The last pinion of a small gear train: it takes torque from a wheel fixed on it and drives the output wheel at 3:1. Zero is the cover's inner face, heights in mm.

It turns at up to 195 rpm on a fixed hardened pin of 2.93, between the cover and a zinc boss at 6.9. The output wheel has 33 teeth, module 0.6, 20 degrees, profile shift −0.35; it lies from 0.75 to 4.25, with its axis 13.2 away. The driving wheel lies from 4.7 to 6.7. It has a soft steel bore of 5.20 with 0.3 lead-ins, and is fitted from above.

When the machine jams, 1.14 N m passes through for some seconds, which is 345 N at the teeth. Everything runs in grease. Yearly need: 100,000.

A 3:1 step from 33 teeth means 11. So few would be undercut, and a shift of +0.35 all but prevents that and keeps the 13.2 mm centre distance.

With 345 N on one pair of teeth the flanks see about 2,100 MPa, so the piece is 16MnCr5, turned, hobbed and case-hardened. The teeth run from 0.5 to 4.7 mm and overlap the wheel at both ends.

The root circle is 5.52 mm. The 5.0 mm foot below and the 5.29 mm seat above are both smaller, so the hob runs out freely, and the teeth's upper face stops the driving wheel. The seat is knurled and 0.09 mm tight, and bites into the soft bore.

The bore is 3.00 mm. Its 0.07 mm of play leaves room for what the quench moves. The length of 6.7 mm leaves 0.2 mm of end play.

CAD program (CadQuery, mm):

```python
"""Pinion C."""

import math
import cadquery as cq


def polar(radius, angle):
    return radius * math.cos(math.radians(angle)), radius * math.sin(math.radians(angle))


DEEP_KNURL_TIGHT = 0.09  # in the soft bores of wheel C and the output wheel, which carry the most torque
END_PLAY = 0.1
LEAD_IN, SMALL_LEAD_IN = 0.3, 0.2
MESH_OUT = (0.6, 11, 33, 0.35)
PRESSURE_ANGLE = 20
BACKLASH = 0.03  # off each tooth; teeth and pins run in about 1 g of grease, which isn't drawn
PIN_D = 3
WHEEL_C_Z = 4.7
SPIGOT_C = 5.2
PINION_TOP = 6.8
FOOT_C = 5
FOOT_C_H = 0.4


def gear_outline(plane, module, teeth, shift):
    """Involute teeth, the first on +x."""
    alpha = math.radians(PRESSURE_ANGLE)
    pitch = module * teeth / 2
    base, tip, root = pitch * math.cos(alpha), pitch + module * (1 + shift), pitch - module * (1.25 - shift)
    thick = module * (math.pi / 2 + 2 * shift * math.tan(alpha)) - BACKLASH

    def half_angle(r):
        a = math.acos(min(base / r, 1))
        return math.degrees(thick / (2 * pitch) + math.tan(alpha) - alpha - math.tan(a) + a)

    radii = [base + (tip - base) * (k / 4) ** 1.5 for k in range(5)]
    foot, blend = half_angle(base), module / 4
    swing, belly = math.degrees(blend / root), 1 - math.sqrt(0.5)
    gap = 180 / teeth - foot - swing

    outline = plane.moveTo(*polar(root, -foot - swing))
    for middle in (k * 360 / teeth for k in range(teeth)):
        rising = [polar(r, middle - half_angle(r)) for r in radii]
        falling = [polar(r, middle + half_angle(r)) for r in reversed(radii)]
        outline = (
            outline
            .threePointArc(
                polar(root + belly * blend, middle - foot - belly * swing),
                polar(root + blend, middle - foot),
            )
            .lineTo(*rising[0])
            .spline(rising[1:], includeCurrent=True)
            .threePointArc(polar(tip, middle), falling[0])
            .spline(falling[1:], includeCurrent=True)
            .lineTo(*polar(root + blend, middle + foot))
            .threePointArc(
                polar(root + belly * blend, middle + foot + belly * swing),
                polar(root, middle + foot + swing),
            )
            .threePointArc(
                polar(root, middle + 180 / teeth),
                polar(root, middle + 180 / teeth + gap),
            )
        )
    return outline.close()


def turned(profile):
    """A solid of revolution from (diameter, z) corners."""
    return (
        cq.Workplane("XZ")
        .polyline([(d / 2, z) for d, z in profile])
        .close()
        .revolve(360, (0, 0, 0), (0, 1, 0))
    )


module, pinion_teeth, _, shift = MESH_OUT
teeth_from, teeth_to = END_PLAY + FOOT_C_H, WHEEL_C_Z
seat = SPIGOT_C + DEEP_KNURL_TIGHT
hub = [
    (FOOT_C, END_PLAY),
    (FOOT_C, END_PLAY + FOOT_C_H),
    (seat, WHEEL_C_Z),
    (seat, PINION_TOP - LEAD_IN),
    (seat - LEAD_IN, PINION_TOP),
]

sleeve = turned([(0, END_PLAY), *hub, (0, PINION_TOP)])
teeth = gear_outline(
    cq.Workplane("XY", origin=(0, 0, teeth_from)), module, pinion_teeth, shift
).extrude(teeth_to - teeth_from)

result = (
    teeth.union(sleeve)
    .faces(">Z")
    .workplane()
    .hole(PIN_D)
    .edges("%CIRCLE")
    .filter(lambda edge: abs(edge.radius() - PIN_D / 2) < 0.001)
    .chamfer(SMALL_LEAD_IN)
)
```
